Fixed on a valve's bonnet, this nut turns the rotation of a steel 1/2-10 Acme spindle into a 22.5 mm stroke and takes up to 5 kN of thrust, from 5 N·m on the knob. Above the bonnet's face stands a guide bush head, Ø29.95 x 6 mm, which the nut must centre on and hold down, and the stem's Ø19.5 mm end stops against the nut at 6 mm; the bonnet has four M4 threads on Ø38 mm for M4 x 16 cap screws with Ø7 heads, and bolt heads outside Ø55 mm. The knob's hub comes down to 18.7 mm when shut, the air inside the stem's bellows must escape, and the yearly number is 2,000, in greased air at up to 200 °C.

Thread wear decides the material: phosphor bronze on a steel spindle, turned from bar with the thread cut in the same piece.

The Ø46 flange, 10 mm thick, takes the four screws and stays inside the ring of bolt heads. Its Ø30 recess is 5.7 mm deep for a 6 mm bush head, so a 0.3 mm gap stays open to the bonnet and the screws clamp the bush. The recess floor is also the stem's open stop.

A Ø23 boss carries the thread up to 17.3 mm above the bonnet, 1.4 mm below the hub. That gives 11.3 mm of thread, about 3.5 full turns after the lead-in chamfers. At a greased friction of 0.1, 5 N·m on the knob makes 5 kN; on 157 mm² of flank that is 32 MPa, reached only when the knob is forced against a stop and the thread hardly slides. Shutting pushes the nut off the bonnet; four M4 screws carry that at 5,000 / 35 = 143 MPa.

A Ø2 hole beside the thread vents the recess.

The model, in FreeCAD:

```python
"""Drive nut. z = 0 is the face towards the bonnet."""

import FreeCAD as App
import Part
from FreeCAD import Vector
from math import radians, tan

RIM = 0.5  # chamfer on the rims of flange and boss
BODY_TOP = 22
FLANGE_T = 15
BONNET_T = 12.7
BONNET_AT = BODY_TOP + FLANGE_T
BONNET_TOP = BONNET_AT + BONNET_T
SCREW_CLEAR = 4.5
NUT_SCREWS = 4
NUT_CIRCLE = 38
NUT_TURN = 45
BUSH_HEAD_D = 30
BUSH_HEAD_T = 6
OPEN_STOP = BONNET_TOP + BUSH_HEAD_T  # the drive nut's face on the bush
VENT_D = 2
NUT_VENT_AT = 9
RETAINER_L = 6.5
RETAINER_HEAD_T = 3
RETAINER_AT = OPEN_STOP - RETAINER_HEAD_T
BUTTON_T = 3
END_PLAY = 0.3
SPINDLE_AT = RETAINER_AT - RETAINER_L - END_PLAY - BUTTON_T
LEAD = 2.54
FLANK = 14.5
NUT_BORE = 10.2
NUT_ROOT_D = 13.3
ROOT_W = 0.85
THREAD_CHAMFER = 1.2
THREAD_START = 10
NUT_D, NUT_T, NUT_BOSS_D, NUT_H = 46, 10, 23, 17
NUT_GAP = 0.3  # to the bonnet, so that the screws clamp the bush
NUT_RECESS = BUSH_HEAD_T - NUT_GAP


def thread_turn(root_d, mouth_d):
    """One right-hand turn of a trapezoidal groove that starts on +x at z = 0."""
    mouth_w = ROOT_W + abs(mouth_d - root_d) * tan(radians(FLANK))
    helix = Part.Wire(Part.makeHelix(LEAD, LEAD, root_d / 2))
    profile = Part.makePolygon([
        Vector(root_d / 2, 0, -ROOT_W / 2),
        Vector(mouth_d / 2, 0, -mouth_w / 2),
        Vector(mouth_d / 2, 0, mouth_w / 2),
        Vector(root_d / 2, 0, ROOT_W / 2),
        Vector(root_d / 2, 0, -ROOT_W / 2),
    ])
    return helix.makePipeShell([profile], True, True)


groove = thread_turn(NUT_ROOT_D, NUT_BORE - RIM)
crest = NUT_RECESS + (SPINDLE_AT + THREAD_START + LEAD / 2 - OPEN_STOP) % LEAD  # of the spindle, on +x

section = [
    (BUSH_HEAD_D / 2, 0),
    (NUT_D / 2, 0),
    (NUT_D / 2, NUT_T - RIM),
    (NUT_D / 2 - RIM, NUT_T),
    (NUT_BOSS_D / 2, NUT_T),
    (NUT_BOSS_D / 2, NUT_H - RIM),
    (NUT_BOSS_D / 2 - RIM, NUT_H),
    (NUT_BORE / 2 + THREAD_CHAMFER, NUT_H),
    (NUT_BORE / 2, NUT_H - THREAD_CHAMFER),
    (NUT_BORE / 2, NUT_RECESS + THREAD_CHAMFER),
    (NUT_BORE / 2 + THREAD_CHAMFER, NUT_RECESS),
    (BUSH_HEAD_D / 2, NUT_RECESS),
]
outline = Part.makePolygon([Vector(r, 0, z) for r, z in section + section[:1]])
nut = Part.Face(outline).revolve(Vector(0, 0, 0), Vector(0, 0, 1), 360)

screw_hole = Part.makeCylinder(SCREW_CLEAR / 2, NUT_H, Vector(NUT_CIRCLE / 2, 0, 0))
for i in range(NUT_SCREWS):
    angle = NUT_TURN + i * 360 / NUT_SCREWS
    nut = nut.cut(screw_hole.rotated(Vector(0, 0, 0), Vector(0, 0, 1), angle))
nut = nut.cut(Part.makeCylinder(VENT_D / 2, NUT_H, Vector(NUT_VENT_AT, 0, 0)))

for turn in range(-2, int((NUT_H - NUT_RECESS) / LEAD) + 1):
    nut = nut.cut(groove.translated(Vector(0, 0, crest + turn * LEAD)))

result = nut
Part.show(result)
```
